One bar per robot, 300 a year, spreads a cylinder's pull to two arms, left and right. The pull acts at the bar's middle on an upright 16 mm pin, which turns a little in a pressed-in plain bush, 18 mm outside and 20 long. It is 3.4 kN in normal work and 10 kN at peak, horizontal and square to the bar. The arms are 15 mm thick; their inner faces lie 260 mm from the middle, and each is held by two M8 x 30 screws, 10 mm ahead of and behind the pin's line. The arms resist at 267 mm from the middle. At the pin the bar runs in a fork slot 20.4 mm high, whose floor is 24 mm from the pin's axis. Indoors, dry.

As a beam loaded at its middle, the bar sees 5,000 N x 267 mm = 1,335 N m at peak. The slot fixes its height at 20 mm, so strength has to come from the depth along the pull.

I choose 40 mm. With the bush's 18 mm hole taken out, the section modulus is 20 x (40³ - 18³) / (12 x 20) = 4,850 mm³, which gives 275 MPa at peak and 94 MPa in normal work. S355 carries that. A bar 30 mm deep would reach about 570 MPa and bend.

Bright flat bar comes in 40 x 20, so the piece is sawn to 520 mm, reamed for the bush and tapped. Its faces need no milling. The M8 threads in the ends are 18 mm deep; the screws use 15. The bush's hole is chamfered at the top, where the bush is pressed in. Zinc plating protects it.

The part in build123d (millimetres):

```python
"""Cross bar."""

from build123d import *

SIDES = (-1, 1)  # left, right; also front, rear
PITCH = {3: 0.5, 4: 0.7, 5: 0.8, 6: 1, 8: 1.25, 12: 1.75, 16: 2}  # ISO 261 coarse
EDGE = 0.5  # lead-in chamfer
ROCKER_Y = 278
BALL_W = 21
BAR_W = 40
BAR_H = 20
BAR_SCREW_X = (-10, 10)
BAR_TAP = 18
BAR_BUSH_OD = 18
ARM_T = 15
ARM_Y = ROCKER_Y - (BALL_W + ARM_T) / 2
BOTTOM = (Align.CENTER, Align.CENTER, Align.MIN)
CUT = Mode.SUBTRACT
UP = (0, 0, 1)


def facing(point, way=UP, up=None):
    """The place at point whose z runs along way, and whose y points up."""
    up = Vector(up or (UP if abs(way[2]) < 0.5 else (0, 1, 0)))
    return Plane(point, up.cross(Vector(way)), way).location


def barrel(d, low, high, mode=Mode.ADD):
    with Locations((0, 0, low)):
        Cylinder(d / 2, high - low, align=BOTTOM, mode=mode)


def pilot_depth(m, depth):
    return depth + 3 * PITCH[m]


def tapped(m, depth, *places):
    """Blind tapped holes; a place's z points out of the mouth."""
    with Locations(*places):
        barrel(m, -depth, 0, CUT)
        barrel(round(m - PITCH[m], 1), -pilot_depth(m, depth), 0, CUT)


def rims(part, *pairs):
    """The round edges that have these diameters and heights."""
    return [e for e in part.edges().filter_by(GeomType.CIRCLE) if any(abs(2 * e.radius - d) < 0.005 and abs(e.arc_center.Z - z) < 0.005 for d, z in pairs)]


def outward(side, x, y, z):
    return facing((x, side * y, z), (0, side, 0))


with BuildPart() as bar:
    Box(BAR_W, 2 * ARM_Y, BAR_H)
    barrel(BAR_BUSH_OD, -BAR_H, BAR_H, CUT)
    chamfer(rims(bar, (BAR_BUSH_OD, BAR_H / 2)), EDGE)
    tapped(8, BAR_TAP, *[outward(side, x, ARM_Y, 0) for side in SIDES for x in BAR_SCREW_X])

result = bar.part
```
